This is the door behind the cartridge mouth of a tape drive, pushed inward by the cartridge and shut again by a spring, 20,000 a year, in dusty offices. Taking the hinge axis as datum, the mouth is 96.4 wide and reaches from 0.9 to 16.9 below it, the inner side of the bezel's face is 1.4 in front, and a cartridge passes with its top 1.5 below the axis while the door lies open at 90 degrees. Bearing slots 2.0 wide sit 49.3 to 51.3 from the middle on both sides, and the room ends at 56.9; a lever lifts the door at 51.5 to 53.4 on the right, about 4.3 below the axis, and a light torsion spring of 2.15 bore sits outside the left bearing. Ramps behind the sill rise to 16.9 below the axis.

The door must cover the mouth when shut and nearly vanish when open. The open position sets its thickness: the cartridge passes 1.5 mm below the axis, so a plate of 1.35 mm leaves 0.15 mm with the pivots in the middle of their slots. Resting on the slots' floor they sit 0.1 mm lower and leave only 0.05 mm; a cartridge that touches the round hinge edge lifts them again.

It is moulded in PC-ABS in one piece with its pivots, so there is no separate hinge rod. The pivots are 1.8 mm in 2.0 mm slots and reach 56.5 mm from the middle, which leaves room for the spring's coils on the left one.

The plate is 97.4 mm wide and so overlaps the mouth by 0.5 mm on each side. Its lower edge stops 16.6 mm below the axis, 0.3 mm above the sill, to stay clear of the ramps; that small gap remains open to dust.

Two short fingers lean 15 degrees rearward beside the bearings. The lever pushes the right one and the spring bears on the left. The mould parts on the hinge line, so the round pivots release from both halves. At the fingers the parting must step back and follow their lean: their tips lie wholly behind the hinge line, by 0.5 mm, and a flat parting would trap them.

CAD program (CadQuery, mm):

```python
"""Flap. About its hinge."""

import cadquery as cq

SIDES = (-1, 1)
MOUTH_H = 16
MOUTH_Z = 30.2
HINGE, HINGE_D, PIVOT_END, FLAP_T, FLAP_W = (3.2, 39.1), 1.8, 56.5, 1.35, 97.4  # hinge
FLAP_DROP = HINGE[1] - (MOUTH_Z - MOUTH_H / 2 + 0.3)
FINGER_X, FINGER_L, FINGER_LEAN = 51.5, 4.4, 15
OPENER_T = 1.9


def at_x(x):
    return cq.Workplane("YZ", origin=(x, 0, 0))


flap = (
    cq.Workplane("XY", origin=(-FLAP_W / 2, -FLAP_T, -FLAP_DROP))
    .box(FLAP_W, FLAP_T, FLAP_DROP, centered=False)
    .union(at_x(-FLAP_W / 2).circle(FLAP_T).extrude(FLAP_W))
    .union(at_x(-PIVOT_END).circle(HINGE_D / 2).extrude(2 * PIVOT_END))
)

grooves = (
    cq.Workplane("XZ", origin=(0, -FLAP_T, 0))
    .pushPoints([(s * (42.6 + 44) / 2, -(13.6 + 2.7) / 2) for s in SIDES])
    .rect(44 - 42.6, 13.6 - 2.7)
    .extrude(-0.3)
)
flap = flap.cut(grooves)

for s in SIDES:  # the opener lifts the right finger, the spring bears on the left
    finger = (
        at_x(s * FINGER_X)
        .transformed(rotate=(0, 0, FINGER_LEAN - 90))
        .center(FINGER_L / 2, 0)
        .slot2D(FINGER_L + 1.2, 1.2)
        .extrude(s * OPENER_T)
    )
    flap = flap.union(finger)

result = flap
```
